We need the sliding piece that holds a track idler's axle from inside the hull and lets the belt be tensioned. It lies against the inner face of an 8 mm side plate, behind a slot 16.2 mm high.

Take the axle's centre at its normal setting as datum. An M10 clamp screw comes through the axle from outboard and reaches 19 mm past the plate's inner face. An M6 tension screw comes from the front, parallel to the plate and 8 mm from it; its tip is 19.5 mm ahead of datum. The block that holds its head has its rear face 46.9 mm ahead of datum.

The axle moves 5 mm forward and 20 mm back. The belt pulls with up to 940 N. The space is damp. Quantity: 100 a year.

Two threads at right angles are all this piece needs, so it is a length of 35 × 16 mm 6061 flat bar, sawn to 58 mm and tapped in a jig.

The M10 thread runs through the full 16 mm, and the screw comes 3 mm out of the back. The 35 mm width leaves 9.4 mm bearing on the plate above and below the slot.

The nose reaches 40 mm ahead of the axle. At the forward end of travel it still clears the block by 1.9 mm. There the tension screw's tip is 14.5 mm from the axle, so the M6 thread, 28 mm deep, ends 12 mm from it. Its drilled end stops 4 mm short of the M10 hole.

At the slack end the M6 screw only just reaches the nose. The carrier has to be pushed forward to start it again.

The model, in CadQuery:

```python
"""Axle carrier."""

import cadquery as cq

PITCH = {3: 0.5, 4: 0.7, 5: 0.8, 6: 1.0, 8: 1.25, 10: 1.5, 12: 1.75, 16: 2.0}  # ISO 261, coarse
CARRIER = (58, 35, 16)
CARRIER_NOSE = 40


def tap(body, face, d, depth):
    """A blind thread, with the tap drill's hole three pitches deeper."""
    pitch = PITCH[d]
    return (
        body.faces(face)
        .workplane(centerOption="CenterOfBoundBox")
        .hole(d, depth)
        .faces(face)
        .workplane(centerOption="CenterOfBoundBox")
        .hole(round(d - pitch + 0.001, 1), depth + 3 * pitch)
    )


def make_axle_carrier():
    """The nut of the idler's axle. The tension screw draws it forward, turned by a key through the hull's front wall"""
    carrier = (
        cq.Workplane("XY")
        .box(*CARRIER, centered=(False, True, False))
        .translate((-CARRIER_NOSE, 0, 0))
        .faces(">Z")
        .workplane(origin=(0, 0, 0))
        .hole(10)
    )
    return tap(carrier, "<X", 6, 28)


result = make_axle_carrier()
```
